Background: at each end of a mobile robot's chassis there is an open gap between the floor plate and the deck above it. This part closes the gap and ties the two edges together.

Requirements, measured from the robot's vertical centre line and the floor plate's underside:

- The floor plate is 6 mm thick. Its end is an arc of 764 mm radius, which reaches 294 mm to each side.
- The deck's underside is 82 mm up, and the deck reaches beyond the arc.
- A bumper rail follows the deck's edge. Its inside is at 773 mm radius, from 54 to 91 mm up, and must stay clear.
- Nothing may hang below the floor plate, as the ground is only 30 mm away.
- Both ends are alike: 1,000 a year.

Since the floor plate ends in an arc, a plain strip bent to the same 764 mm inside radius lies against its edge all the way. The strip is 82 mm high: its lower edge is level with the plate's underside, and its upper edge meets the deck. Both seams can then be welded without flanges.

I choose S235 sheet 3 mm thick, laser cut and rolled. That leaves 6 mm to the bumper rail. The arc covers 47 degrees, so the strip runs about 11 mm past the floor plate's corners on each side and closes them. Its flat length is 765.5 x 0.820 = 628 mm. It has no holes.

CAD program (build123d, mm):

```python
"""End skirt. The origin lies on the ground, on the robot's vertical centre line, 30 below the floor plate's underside; the arc starts at the x axis."""

from functools import cache
from build123d import *

FLOOR_Z = 30
END_DECK_Z = 112
SKIRT_T = 3
END_SKIRT_R = 764
END_SKIRT_ANGLE = 23.5


def patch(us, vs, radius=0, mode=Mode.ADD):
    """A rectangle between two values on each axis of a sketch."""
    with Locations((sum(us) / 2, sum(vs) / 2)):
        size = abs(us[1] - us[0]), abs(vs[1] - vs[0])
        RectangleRounded(*size, radius, mode=mode) if radius else Rectangle(*size, mode=mode)


@cache
def make_end_skirt():
    with BuildPart() as skirt:
        with BuildSketch(Plane.XZ):
            patch((END_SKIRT_R, END_SKIRT_R + SKIRT_T), (FLOOR_Z, END_DECK_Z))
        revolve(axis=Axis.Z, revolution_arc=2 * END_SKIRT_ANGLE)
    return skirt.part


result = make_end_skirt()
```
